A hollow vertical spindle slides through two nuts in a robot arm. One of these parts near each end limits its stroke.

- Spindle: 20 mm across, hardened, with ball grooves along it that must stay undamaged. The part must be adjustable along it and removable with a hand key.
- Each part backs a rubber washer, 30 mm across and 3 mm thick, which meets the nut's end face.
- The upper one passes through a 37 mm opening in the arm's cover at every stroke.
- Load: the lift drive's peak of 250 N along the spindle.
- It works in the open above glued parts, so it may not rust or shed a coating.
- 2,000 a year.

Gripping by friction all round leaves the hardened grooves unmarked and lets the fitter set the stroke; a circlip backs the upper collar. So this is a split ring with one tangential M3 screw, not a ring with set screws.

It is turned in stainless steel 303, which cuts easily and needs no coating, then cross-drilled and slit 1.5 mm wide. The outside is 32 mm: it backs the whole 30 mm washer and still passes the 37 mm opening with 2.5 mm to spare around the ring.

The height of 10 mm holds the screw's 6 mm counterbore with 2 mm above and below. The screw sits 13 mm from the axis. Its head stands about 1 mm proud of the outline, which leaves 1.4 mm in the opening. Tightened to about 2 kN, it gives at least 0.15 × 2 × 2,000 = 600 N of grip against the 250 N load. Chamfers in the bore ease it onto the spindle.

The part in CadQuery (millimetres):

```python
"""Stop collar."""

import cadquery as cq

CLEARANCE = {3: 3.4, 4: 4.5, 5: 5.5, 8: 9}  # ISO 273, medium
COUNTERBORE = {3: 6, 4: 8, 5: 10, 8: 15}
LEAD_IN = 0.5

QUILL_D = 20
COLLAR_D = 32
COLLAR_HEIGHT = 10
COLLAR_SLIT = 1.5
COLLAR_SCREW_X = 13
COLLAR_SEAT = 4

slit = cq.Workplane("XY").box(COLLAR_D, COLLAR_SLIT, COLLAR_HEIGHT, centered=(False, True, False))
screw = cq.Workplane("XZ", origin=(COLLAR_SCREW_X, 0, COLLAR_HEIGHT / 2))

result = (
    cq.Workplane("XY")
    .circle(COLLAR_D / 2)
    .circle(QUILL_D / 2)
    .extrude(COLLAR_HEIGHT)
    .edges("%CIRCLE")
    .chamfer(LEAD_IN)
    .cut(slit)
    .copyWorkplane(screw)
    .circle(3 / 2)
    .cutBlind(-COLLAR_D)
    .copyWorkplane(screw)
    .circle(CLEARANCE[3] / 2)
    .cutBlind(COLLAR_D)
    .copyWorkplane(screw.workplane(offset=COLLAR_SEAT))
    .circle(COUNTERBORE[3] / 2)
    .cutBlind(COLLAR_D - COLLAR_SEAT)
)
```
